- Holds a helicopter's plastic body panels at their main cross joint, halfway along the body.
- Datum: the ground below the body's centre line. All sizes are half widths × heights in mm, the same on both sides.
- Frame lugs with M6 bolts: 297 × 605 and 217 × 1,222.
- The frame's rails reach out to 275 at the lower lugs and 195 at the upper; tank and struts pass between.
- The gearbox stands close behind the top. At the middle its rim, 1,377 high, comes up to the former's rear face, and a screw head on the rim, 1,385 high, stands 1.5 mm behind that face. Under the rim, its sensors reach forward past the former.
- Panels' inner faces, each with an M5 screw square to it, about: 379 × 700, 405 × 885, 398 × 975, 375 × 1,065, 327 × 1,180, 262 × 1,285, 190 × 1,376, 100 × 1,415.
- At the top, the front panel is held at 100 and the rear ones at 190; they meet over the middle of the former's thickness. All panel screws stand 22 mm ahead of that joint, except those at 190, which stand 22 mm behind it.
- Cable combs: M4 screws at 288 × 880 and 288 × 920.
- Wind of 40 m/s, vibration. 12 a year.

One arch can reach all the screws on both sides, and it leaves the middle open for tank, frame and gearbox. It is laser cut from 2 mm 5052 sheet. A welded hoop would need a jig and would still need tabs.

Sixteen tabs, each 26 mm wide, are bent at the edge until they lie along the panel there. At the top joint the tabs for the front panel point forward and those for the rear panels point aft. So one former holds both sides of the joint and keeps the panels level.

Each tab has a 10 mm hole for a rubber nut, which keeps vibration from cracking the plastic round the screw.

The window stays 7 mm outside the frame's rails. Two ears reach inward from the legs to carry the cable combs, so these need no brackets. The part is anodised after bending.

At the gearbox the window is too tight. Its top edge lies within about 2 mm of the rim's height, and the screw head stands only 1.5 mm behind the sheet. Bent 2 mm sheet can be that far out of flat, and in vibration it would rub. The top edge needs a notch at the middle, 70 mm wide and up to a height of 1,390, which clears the screw head by 5 mm and leaves about 20 mm of sheet above it. The program doesn't have it yet.

The part in CadQuery (millimetres):

```python
"""Middle former, lying flat: x runs across from the centre line, y is the height above the ground, and z points to the nose from the rear face.
The shell's numbers (POD, TABS) are in the helicopter's own axes: x to the left, y aft, z up."""

import math
import cadquery as cq

BOOM_Z = 1310
PILLOW_H = 42.9
RAIL = 30
LOW_X = 260
LOW_Z = 605
DECK_Z = BOOM_Z - PILLOW_H - RAIL
TOP_X = 180
TOP_Z = DECK_Z - RAIL / 2
LUG_REACH = 22
POD = [(-1620, 918, 232, 258, 262, 760, 250), (-1360, 1064, 220, 278, 292, 800, 278), (-1100, 1190, 206, 292, 328, 835, 320),
       (-840, 1296, 192, 303, 362, 870, 344), (-580, 1372, 180, 314, 392, 900, 360), (-320, 1418, 168, 322, 416, 925, 370),
       (-60, 1434, 160, 328, 432, 940, 374), (200, 1436, 154, 328, 440, 950, 374), (460, 1433, 146, 316, 428, 960, 364),
       (720, 1424, 124, 266, 346, 990, 298), (980, 1402, 80, 158, 200, 1030, 174), (1240, 1378, 42, 64, 76, 1080, 68)]
RIDGE = (0.7, 0.7, 0.7, 0.6, 0.4, 0.2, 0.08, 0.06, 0.06, 0.07, 0.1, 0.15)  # the share of the roof that the crown's blend takes, row by row
SKIN = 2.5
SKIRT_Z = 650
TURN_UNDER = 45
HOOD_END = -162
FORMER, TAB_WIDE, TAB_REACH, WELL_FLANGE = 2, 26, 22, 1.5
FORMER_Y = HOOD_END + 1
TABS = [("engine cover", "z", 700, 1), ("engine cover", "z", 885, 1), ("side", "z", 975, 1), ("hatch", "z", 1065, 1),
        ("hatch", "z", 1180, 1), ("side", "z", 1285, 1), ("cowl", "x", 190, -1), ("hood", "x", 100, 1)]
LANE = 264
COMB_SCREWS = [(LANE + 24, z) for z in (880, 920)]
X, Z = cq.Vector(1, 0, 0), cq.Vector(0, 0, 1)
SIDES = (1, -1)


def both_sides(points):
    """An outline from its +x half, which runs upward."""
    return [*points, *[(-x, y) for x, y in points[::-1]]]


def flange(middle, out, angle, length, t, r):
    """A flange, bent up (down, if the angle is negative) on the edge of a sheet that lies from z = 0 to t.
    The edge has its middle at the given point, and out points away from the sheet."""
    s, turn = math.copysign(1, angle), abs(angle)
    centre_z = t + r if s > 0 else -r
    along = Z.cross(out)

    def spot(radius, turn, run=0):
        return (radius * math.sin(turn) + run * math.cos(turn),
                centre_z - s * radius * math.cos(turn) + run * s * math.sin(turn))

    return (
        cq.Workplane(cq.Plane(middle + along * (TAB_WIDE / 2), out, along * -1))
        .moveTo(*spot(r, 0))
        .threePointArc(spot(r, turn / 2), spot(r, turn))
        .lineTo(*spot(r, turn, length))
        .lineTo(*spot(r + t, turn, length))
        .lineTo(*spot(r + t, turn))
        .threePointArc(spot(r + t, turn / 2), spot(r + t, 0))
        .close()
        .extrude(TAB_WIDE)
    )


def pod_corners(row):
    """Half a section of the pod, from the open belly up to the crown."""
    _, crown, roof, shoulder, waist, waist_z, skirt = row
    roof_z = crown - 0.09 * roof
    return [cq.Vector(*p) for p in ((skirt - TURN_UNDER * 1.6, SKIRT_Z - 120), (skirt, SKIRT_Z), (waist, waist_z), (shoulder, roof_z - 0.42 * (roof_z - waist_z)), (roof, roof_z), (0, crown))]


def pod_section(k, wall):
    """Row k as facets with blended corners; with a wall, each facet lies that far in, square to itself."""
    here, before, after = POD[k], POD[max(k - 1, 0)], POD[min(k + 1, len(POD) - 1)]
    corners, a, b = pod_corners(here), pod_corners(before), pod_corners(after)
    lines = []
    for i in range(5):
        along = (corners[i + 1] - corners[i]).normalized()
        inward = cq.Vector(-along.y, along.x)
        slope = (b[i] + b[i + 1] - a[i] - a[i + 1]).dot(inward) / 2 / (after[0] - before[0])
        lines.append((corners[i] + inward * (wall * math.hypot(1, slope)), along))
    centre_line = (cq.Vector(0, 0, 0), cq.Vector(0, 1, 0))
    meet = [p + d * ((q - p).cross(e).z / d.cross(e).z) for (p, d), (q, e) in zip(lines, lines[1:] + [centre_line])]
    half = [lines[0][0] - lines[0][1] * (4 * wall), *meet]
    ring = [cq.Vector(p.x, here[0], p.y) for p in half] + [cq.Vector(-p.x, here[0], p.y) for p in half[-2::-1]]
    edges, last = [], ring[0]
    for i, share in enumerate((0.2, 0.48, 0.48, 0.26, RIDGE[k], 0.26, 0.48, 0.48, 0.2), 1):
        back, on = ring[i - 1] - ring[i], ring[i + 1] - ring[i]
        blend = share * min(back.Length, on.Length)
        start, end = ring[i] + back.normalized() * blend, ring[i] + on.normalized() * blend
        edges += [cq.Edge.makeLine(last, start), cq.Edge.makeBezier([start, ring[i], end])]
        last = end
    return cq.Wire.assembleEdges([*edges, cq.Edge.makeLine(last, ring[-1]), cq.Edge.makeLine(ring[-1], ring[0])])


def hit(body, start, way):
    """The point where a ray from inside leaves the body, and the direction that looks outward there."""
    start = cq.Vector(*start)
    ray = cq.Edge.makeLine(start, start + way * 2000).intersect(body)
    point = max((v.Center() for v in ray.Vertices()), key=lambda p: p.dot(way))
    face = min(body.Faces(), key=cq.Vertex.makeVertex(*point.toTuple()).distance)
    normal = face.normalAt(point)
    return point, normal if normal.dot(way) > 0 else normal * -1


def laid(v):
    """A direction in the helicopter's axes, as it runs in the former that lies flat."""
    return cq.Vector(v.x, v.z, -v.y)


def tabbed(seats, before):
    """A web whose edge runs from the points before, past a tab for each seat, and back down the other side. Each tab lies parallel to the shell."""
    r, half, tabs = FORMER + 0.5, [*before], []
    for point, normal in seats:
        n = laid(normal)
        p = laid(point - normal * WELL_FLANGE - cq.Vector(0, FORMER_Y, 0))
        s, out = math.copysign(1, p.z), cq.Vector(n.x, n.y, 0).normalized()
        along, centre_z = Z.cross(out), FORMER + r if s > 0 else -r
        edge = out * ((p.dot(n) - r - FORMER - centre_z * n.z) / n.dot(out)) + along * p.dot(along)
        angle = math.atan2(n.dot(out), -s * n.z)
        run = out * math.cos(angle) + Z * (s * math.sin(angle))
        length = (p - edge - Z * centre_z).dot(run) + 11
        hole = cq.Solid.makeCylinder(10 / 2, FORMER + 2, p - n * (FORMER + 1), n)
        tabs.append(flange(edge, out, s * angle, length, FORMER, r).cut(hole))
        half += [(q.x, q.y) for q in (edge - along * (TAB_WIDE / 2), edge + along * (TAB_WIDE / 2))]
    web = cq.Workplane("XY").polyline(both_sides(half)).close().extrude(FORMER)
    for tab in tabs:
        web = web.union(tab).union(tab.mirror("YZ"))
    return web


# Where the tabs on the former's left side meet the inside of the shell
pod = cq.Solid.makeLoft([pod_section(k, SKIN) for k in range(len(POD))])
seats = [
    hit(pod, (0, FORMER_Y - 1 - s * TAB_REACH, value), X) if along == "z"
    else hit(pod, (value, FORMER_Y - 1 - s * TAB_REACH, 900), Z)
    for _, along, value, s in TABS
]

low, high = LOW_X + RAIL / 2 + 7, TOP_X + RAIL / 2 + 7
waist = max(point.x for point, _ in seats) - 62
crown = hit(pod, (1, FORMER_Y, 900), Z)[0].z - 48

# The opening, with the radius of each corner
corners = [(low, 560, 0), (low, 650, 60), (waist, 880, 200), (waist - 25, 1060, 150), (high + 25, 1185, 20), (high, 1200, 10), (high, 1262, 60), (110, crown, 60)]
opening = cq.Workplane("XY").polyline(both_sides([(x, y) for x, y, _ in corners])).close().extrude(FORMER)
for x, y, r in corners:
    if r:
        for k in SIDES:
            opening = opening.edges("|Z").edges(cq.selectors.NearestToPointSelector((k * x, y, FORMER / 2))).fillet(r)

arch_bolts = [(k * (x + RAIL / 2 + LUG_REACH), z) for k in SIDES for x, z in ((LOW_X, LOW_Z), (TOP_X, TOP_Z))]
comb_screws = [(k * x, z) for k in SIDES for x, z in COMB_SCREWS]

comb_pad = (
    cq.Workplane("XY")
    .box(waist + 8 - (LANE + 14), COMB_SCREWS[1][1] - COMB_SCREWS[0][1] + 20, FORMER, centered=False)
    .edges("|Z")
    .fillet(6)
    .translate((LANE + 14, COMB_SCREWS[0][1] - 10, 0))
)

former = (
    tabbed(seats, [(low + 30, LOW_Z - 13)])
    .cut(opening)
    .cut(cq.Workplane("XY").pushPoints(arch_bolts).circle(6.6 / 2).extrude(FORMER))
    .union(comb_pad)
    .union(comb_pad.mirror("YZ"))
    .cut(cq.Workplane("XY").pushPoints(comb_screws).circle(4.5 / 2).extrude(FORMER))
)

result = former
```
